- Keeps the inner rings of two roller bearings apart on a gearbox's output shaft and passes thrust between them.
- The facing ends of the rings are 23 mm apart.
- The front ring has a 45 mm bore and a face that reaches 54 mm across.
- The rear ring has a 40 mm bore and a face that reaches 48 mm.
- The shaft between them is 40.01 mm, and the sleeve must slide on by hand.
- The housing bore around it is 68 mm.
- Thrust of up to 3.4 kN squeezes the sleeve, which turns with the shaft in oil at 100 °C.
- 600 a year.

The front ring decides the outside diameter, because only metal beyond its 45 mm bore and corner radius can touch it. I make the sleeve 50 mm outside with 0.5 mm chamfers, so its end face reaches 49 mm. That is 0.5 mm a side past the smaller rear ring's face, where it touches nothing.

With a 1 mm corner on the bearing, contact runs from 47 to 49 mm. That is 150 mm², and 3.4 kN gives 23 MPa. Plain C45 carries this without hardening.

The 40.2 mm bore clears the shaft by 0.19 mm on diameter, so the sleeve slides over the ground seat. It is turned from bar to 23 mm. The two ends should be faced parallel, since a skewed end would tilt the bearing rings.

The part in CadQuery (millimetres):

```python
"""Spacer sleeve."""

import cadquery as cq

NUP1009 = (45, 75, 16)
NCF3008 = (40, 68, 21)
NOSE_BEARING_AT = -228
ROLLER_AT = -189

bore = NCF3008[0] + 0.2
outside = 50
length = ROLLER_AT - NOSE_BEARING_AT - NUP1009[2]
edge = 0.5

result = (
    cq.Workplane("XY")
    .circle(outside / 2)
    .circle(bore / 2)
    .extrude(length)
    .edges("%CIRCLE")
    .chamfer(edge)
)
```
